An upright guides a camera head that an operator sets to a new height between tests. 20 a year.

- Heights count from the table's surface, level with the upright's foot. The head's slide is 90 mm high, and its middle must travel from 588 to 1,188 mm. A stop knob, 25 mm across, follows right above and below.
- The slide grips two opposite faces, with 80.4 mm between its pads. On each pad two tongues, 7.6 mm wide and 5 mm deep, 40 mm apart, keep it straight.
- Slide, head and headset weigh 4.4 kg and hang 216 mm out from the upright's axis.
- A foot, a brace that meets it from 347 to 460 mm up, cable holders and a stop button also attach, at heights settled during installation.
- The room's ceiling is 1,550 mm up.

The tongues ask for two straight grooves in each guiding face, and the other attachments for fixings at any height. A slotted 80 x 80 profile of 6063 gives both as bought, with 8 mm slots 40 mm apart on all four faces. The tongues get 0.2 mm of play on each side. A milled or welded upright would need its guides machined over the 690 mm that the slide covers.

The only work is a saw cut at each end. No holes are drilled, as everything hangs on slot nuts.

The length follows from the upper stop: 1,188 + 45 + 25 = 1,258 mm, and 1,280 leaves 22 mm above the knob. The head's weight bends the column with 4.4 x 9.81 x 0.216 = 9.3 N m. With a second moment of about 1.6 million mm⁴, the 730 mm from the brace to the highest slide lean by some 0.02 mm.

The model, in build123d:

```python
"""Column."""

import math
from build123d import *

CUT = Mode.SUBTRACT


def polar(r, angle):
    return r * math.cos(math.radians(angle)), r * math.sin(math.radians(angle))


COLUMN_L = 1280
PROFILE, SLOT_AT, SLOT_W, SLOT_LIP, SLOT_DEEP = 80, 20, 8, 4.5, 12.2  # slot 8, series 40
HALF = PROFILE / 2


def shifted(points, a, b=0):
    return [(p + a, q + b) for p, q in points]


def slab(points, start, end, plane=Plane.XY, mode=Mode.ADD):
    """Extrudes an outline from start to end over the plane. A corner's third number is its radius."""
    with BuildSketch(plane.offset(start)) as sketch:
        with BuildLine():
            Polyline(*[p[:2] for p in points], close=True)
        make_face()
        for x, y, r in (p for p in points if len(p) > 2 and p[2]):
            fillet(sketch.vertices().sort_by_distance((x, y, 0))[0], r)
    extrude(sketch.sketch, amount=end - start, dir=plane.z_dir, mode=mode)


def mirrored(half):
    return [*half, *((-p[0], *p[1:]) for p in reversed(half))]


def profile_section():
    """Outline and voids of the slotted profile."""
    def around(points):
        return [[(x * c - y * s, x * s + y * c) for x, y in points] for c, s in ((1, 0), (0, 1), (-1, 0), (0, -1))]

    slot = mirrored([(-SLOT_W / 2, 0), (-SLOT_W / 2, SLOT_LIP), (-10, SLOT_LIP), (-10, 7), (-5, SLOT_DEEP)])
    side = [(1 - HALF, 1 - HALF), (3.5 - HALF, -HALF), *shifted(slot, -SLOT_AT, -HALF), *shifted(slot, SLOT_AT, -HALF), (HALF - 3.5, -HALF)]
    core = mirrored([(-14, -17), (-14, -24), (-6.5, -31.5), (-6.5, -36)])
    corner = [(-36, -36), (-32.5, -36), (-32.5, -32.5), (-36, -32.5)]
    port = shifted([polar(3.6, 45 * k) for k in range(8)], -SLOT_AT, -SLOT_AT)
    return sum(around(side), []), [sum(around(core), []), *around(corner), *around(port)]


def slotted_profile(start, end):
    outline, voids = profile_section()
    slab(outline, start, end)
    for void in voids:
        slab(void, start, end, mode=CUT)


with BuildPart() as column:
    slotted_profile(0, COLUMN_L)

result = column.part
```
